A faucet's spout turns in the neck of the body, and this nut keeps it from being pushed out by the water. Heights are from the shoulder at the neck's foot, which is 28.5 mm across.

The neck has a male M24 × 1 thread from 1.5 to 12.5 mm. The spout's 17.9 mm journal comes up through the middle. A split retaining ring, 20.3 mm outside, sits in a groove of the journal with its top at 13 mm. Your nut must stop that ring from rising, without gripping it, because the spout is swung by hand. Above, the spout widens to 22.5 mm at 16.5 mm and must not rub.

The upward push is 636 N at the 25 bar proof pressure. A plumber removes the nut to renew the seals. It is in full view, and wet. We build 20,000 a year.

The nut needs a thread, a lip over the ring and a stop that sets the gap. It is turned from CW617N bar, and two flats are milled.

It tightens down on the neck's shoulder, so its own depth fixes the clearance: the lip's underside is at 13.2 mm, 0.2 mm above the ring. The spout stays free however hard the nut is tightened.

The lip is 2.3 mm thick with an 18.2 mm hole, which clears the journal by 0.15 mm a side and still overlaps the ring by about 1 mm. At 636 N its root shears at 636 / (π × 24.3 × 2.3) = 3.6 MPa.

The height is 15.5 mm, leaving 1 mm below the wider part of the spout. The 28 mm outside sits just within the shoulder. Flats 27 mm apart over the top 4.5 mm take a spanner and leave the rest plainly round.

The model, in CadQuery:

```python
"""Swivel nut."""

import cadquery as cq

M24 = (24, 1)
RELIEF = 1.5
RELIEF_OVER = 0.3
LEAD_IN = 0.6
SWIVEL_NUT_D = 28
SWIVEL_NUT_H = 15.5
SWIVEL_LIP = 2.3
SWIVEL_HOLE = 18.2
SWIVEL_AF = 27
SWIVEL_FLAT = 4.5
SIDES = (-1, 1)  # one spanner flat on each side of the axis


def bore(d, start, end):
    return cq.Workplane("XY", origin=(0, 0, start)).circle(d / 2).extrude(end - start)


def nut_thread(size, depth, relief=RELIEF):
    """An inside thread from z = 0, with its run-out groove."""
    return bore(size[0], 0, depth).union(bore(size[0] + RELIEF_OVER, depth - relief, depth))


def spanner_flats(across, top, length):
    return (
        cq.Workplane("XY", origin=(0, 0, top))
        .pushPoints([(0, side * (across / 2 + 1)) for side in SIDES])
        .rect(across, 2)
        .extrude(-length)
    )


nut = (
    cq.Workplane("XY")
    .circle(SWIVEL_NUT_D / 2)
    .extrude(SWIVEL_NUT_H)
    .faces("<Z")
    .edges()
    .chamfer(LEAD_IN)
    .cut(nut_thread(M24, SWIVEL_NUT_H - SWIVEL_LIP))
    .cut(bore(SWIVEL_HOLE, 0, SWIVEL_NUT_H))
    .cut(spanner_flats(SWIVEL_AF, SWIVEL_NUT_H, SWIVEL_FLAT))
)

result = nut
```
